Mains parts lie under a 280 x 268 mm opening in the plastic deck of a laboratory rocking shaker, and 3,000 lids a year are needed to keep spilt water and media out of it. With the datum midway between four pillar tops, x to the right and y to the rear, the lid meets M4 pillar threads at (±134.5, ±125), an earth lead's M4 tab below (-50, 80) and the drive link's rubber boot, which snaps into a 36 mm hole at (66.4, -70); the deck lies 19 mm down, its kerb is 5 mm high and 286.4 x 274.4 mm outside, and 13 mm posts stand at (0, ±149.4). It carries little more than its own weight and is wiped with detergent or 70% ethanol, but a rocking carrier, unloaded, dips to 26.6 mm above the pillar tops and must leave 25 mm for fingers.

Finger room decides the thickness: 26.6 - 1.5 leaves 25.1 mm unloaded, while 2 mm sheet would leave only 24.6. But powder coat adds about 0.08 mm to each face, and 26.6 - 1.5 - 0.16 leaves 24.94 mm, so the lid as drawn misses by 0.06 mm. Before it is made, COVER_T must come down to 1.2 mm, which leaves 25.24; the lid is then 19.7 mm high, and its lower edge stays where it is. Sag under load has to be tested. Steel that thin is stiff enough once its four edges are folded down, and it can be earthed through a stud pressed into the 4 mm hole. Laser cutting and folding need no tooling of their own, and powder coat protects the steel from spills and wiping. The coat also insulates, so the stud is pressed in before coating, and its thread and the steel under the earth tab are masked.

The lid is 292 x 282 mm, which passes outside the kerb and still clears the posts by 1.9 mm. It is 20 mm high, so its edges overlap the kerb by 4.5 mm yet stop 0.5 mm above the deck. The pillars carry it, not the plastic.

The corners aren't welded. Front and rear flanges run the full width, and the side flanges stop 0.5 mm short of them. The small opening left at each bend lies outside the kerb, so a drip through it lands on the deck.

CAD program (CadQuery, mm):

```python
"""Cover. The origin is the middle of its top face, one sheet thickness above the pillar tops; z points up."""

import math
import cadquery as cq


def corners(x, y):
    return [(i * x, j * y) for j in (-1, 1) for i in (-1, 1)]


def tan(degrees):
    return math.tan(math.radians(degrees))


DECK_Z = 74
FOOT_H = 20
BASE_T = 3
FLOOR_Z = FOOT_H + BASE_T
COVER_EARTH_AT = (-50, 80)
LONG_PILLAR = 70
COVER_W, COVER_D, COVER_T, COVER_GAP, COVER_SCREWS = 292, 282, 1.5, 0.5, corners(134.5, 125)
COVER_Z = FLOOR_Z + LONG_PILLAR + COVER_T
COVER_H = COVER_Z - DECK_Z - COVER_GAP
BOOT_HOLE = 36
BOOT_NECK = (21.2, 25.7)
THROW = 10
LEVER = 64
LINK_Y = -70
MOTOR_Z = 53
LINK_TOP = 138  # at the bottom of the stroke its eye leaves a finger 25 mm over the cover
LINK_L = LINK_TOP - MOTOR_Z
CRANK_ANGLE = math.degrees(math.asin(THROW / (2 * LINK_L)))  # above the horizontal, with the platform level
BOOT_AT = (LEVER + (LINK_TOP - COVER_Z - sum(BOOT_NECK) / 2) * tan(2 * CRANK_ANGLE), LINK_Y)


def channel(plane, width, depth, t):
    """The section of a sheet with both edges folded down; its top lies on the x axis."""
    x = width / 2
    return (
        cq.Workplane(plane)
        .moveTo(-x, -depth)
        .lineTo(t - x, -depth)
        .lineTo(t - x, -2 * t)
        .tangentArcPoint((t, t))
        .lineTo(x - 2 * t, -t)
        .tangentArcPoint((t, -t))
        .lineTo(x - t, -depth)
        .lineTo(x, -depth)
        .lineTo(x, -2 * t)
        .tangentArcPoint((-2 * t, 2 * t))
        .lineTo(2 * t - x, 0)
        .tangentArcPoint((-2 * t, -2 * t))
        .close()
    )


t, h = COVER_T, COVER_H
cover = channel("XZ", COVER_W, h, t).extrude(COVER_D / 2 - 2 * t, both=True)
cover = cover.union(channel("YZ", COVER_D, h, t).extrude(COVER_W / 2 - 2 * t, both=True))

# below the bends the flanges run on and close the corners
flanges = cq.Workplane("XY", origin=(0, 0, -h))
cover = cover.union(
    flanges.rarray(COVER_W - t, 1, 2, 1)
    .box(t, COVER_D - 2 * (t + COVER_GAP), h - 2 * t, centered=(True, True, False))
)
cover = cover.union(
    flanges.rarray(1, COVER_D - t, 1, 2)
    .box(COVER_W, t, h - 2 * t, centered=(True, True, False))
)

cover = (
    cover.copyWorkplane(cq.Workplane("XY"))
    .pushPoints(COVER_SCREWS)
    .hole(4.5, t)
    .pushPoints([COVER_EARTH_AT])
    .hole(4, t)  # for an M4 clinch stud
    .pushPoints([BOOT_AT])
    .hole(BOOT_HOLE, t)
)

result = cover
```
